A robot's omnidirectional wheel carries 17 free rollers between two of these side plates, whose facing sides are 54 mm apart. The rollers' middles lie midway, on a 91 mm radius about the axle, and their axes slant 45° to it. Seen from outside, the near end of each roller is shifted anticlockwise. A 5 mm screw is each roller's axle, and passes through seats square to it, whose inner faces are 54 mm apart. The hub offers a 55.95 mm pilot, M5 threads evenly spaced on an 88 mm circle, eight at the outer plate and four at the inner one, the first 22.5° from the dowel's line, and a 6 mm dowel at 44 mm radius that sets the angle. Nothing may reach the rollers' 101.5 mm rim. One roller at a time bears the wheel's 175 N, and up to three times that over sills. The halls are dry, and 200 plates are needed a year.

Each roller needs a seat square to a 45° axis, and 17 machined seats would be costly. I cut the plate from 3 mm stainless 304 by laser and bend a tab out of each of its 17 fingers by 45°. This takes one blank and no casting tool, and the bare steel needs no paint where the rollers' screws are clamped.

The bend lines are 20 mm long, and an 8 mm wide relief with a round end keeps each bend from tearing into the disc. That relief is also where a loaded finger is stressed most, so its radius is a full 4 mm. The tabs stay more than 2 mm inside the rim.

Bending scatters more than roller axles allow, so the 5.2 mm holes are drilled afterwards. The 56 mm bore and the dowel slot are machined first and locate the plate in the drilling jig. The slot is 8 mm long radially and 6.03 mm wide, so the bore alone centres the plate and the dowel only sets its angle.

The model, in CadQuery:

```python
"""Right-hand wheel plate. Stainless side plate; each finger's tab is bent 45 degrees, square to its roller. Its bore centres it, and a dowel in its slot sets its tabs opposite the other plate's."""

from math import cos, hypot, radians, sin, tan
import cadquery as cq

ROLLERS, ROLLER_CIRCLE_R, ROLLER_SLANT = 17, 91, 45
TAB_GAP, PLATE_GAP, WHEEL_PLATE_T = 54, 54, 3
HUB_PILOT = 56
DISC_SCREWS_D = 88
WHEEL_DOWEL_R = DISC_SCREWS_D / 2
WHEEL_DOWEL_D = 6
WHEEL_DOWEL_SLOT = 8
DOWEL_SLIP = 0.03
CLEAR = {3: 3.4, 4: 4.5, 5: 5.5, 6: 6.6, 8: 9}


def turn(p, k):
    """Point p of the first finger, on finger k."""
    a = radians(360 * k / ROLLERS)
    return p[0] * cos(a) - p[1] * sin(a), p[0] * sin(a) + p[1] * cos(a)


def as_far_as(p):
    """Picks the edges as far from the wheel's axis as point p."""
    return lambda e: abs(hypot(e.Center().x, e.Center().y) - hypot(*p)) < 0.01


t, slant = WHEEL_PLATE_T, radians(ROLLER_SLANT)
corner = (TAB_GAP / 2 - PLATE_GAP / 2 * cos(slant)) / sin(slant)
setback = t * tan(slant / 2)
bend, root, tip, nose_r, relief = corner - setback, 77, 97, 5.5, 4
reach = (TAB_GAP / 2 * sin(slant) - corner) / cos(slant) - setback
finger = [(83.5, -0.5), (tip, 2.5), (tip, bend), (root, bend)]
relief_middle, relief_end = (root - relief, bend - relief), (root - 2 * relief, bend)
tab = [(0, 0), (tip - root, 0), (tip - root - 0.5, reach + nose_r), (ROLLER_CIRCLE_R - root - nose_r + 1, reach + nose_r)]

plate = cq.Workplane("XY").moveTo(*turn(relief_end, -1))
for k in range(ROLLERS):
    for p in finger:
        plate = plate.lineTo(*turn(p, k))
    plate = plate.threePointArc(turn(relief_middle, k), turn(relief_end, k))
plate = (
    plate.close()
    .extrude(t)
    .edges("|Z").filter(as_far_as(finger[0])).fillet(2)
    .edges("|Z").filter(as_far_as(finger[1])).fillet(1)
)

holes = (
    cq.Workplane("XY")
    .circle(HUB_PILOT / 2)
    .pushPoints([(WHEEL_DOWEL_R, 0)])
    .slot2D(WHEEL_DOWEL_SLOT, WHEEL_DOWEL_D + DOWEL_SLIP)
    .polarArray(DISC_SCREWS_D / 2, 22.5, 360, 8)
    .circle(CLEAR[5] / 2)
    .extrude(t)
)
plate = plate.cut(holes)

leg = (
    cq.Workplane("XY")
    .polyline(tab)
    .close()
    .extrude(t)
    .edges("|Z").edges(">Y").edges(">X").fillet(5)
    .edges("|Z").edges(">Y").edges("<X").fillet(4)
    .rotate((0, 0, -t), (1, 0, -t), -ROLLER_SLANT)
)
roller_hole = (
    cq.Workplane(cq.Plane((ROLLER_CIRCLE_R, 0, -PLATE_GAP / 2), (1, 0, 0), (0, sin(slant), cos(slant))))
    .circle(2.6)
    .extrude(TAB_GAP)
)
lug = (
    cq.Workplane("XZ")
    .rect(tip - root, t, centered=False)
    .revolve(ROLLER_SLANT, (0, -t), (-1, -t))
    .union(leg)
    .translate((root, bend, 0))
    .cut(roller_hole)
)
for k in range(ROLLERS):
    plate = plate.union(lug.rotate((0, 0, 0), (0, 0, 1), 360 * k / ROLLERS))

result = plate
```
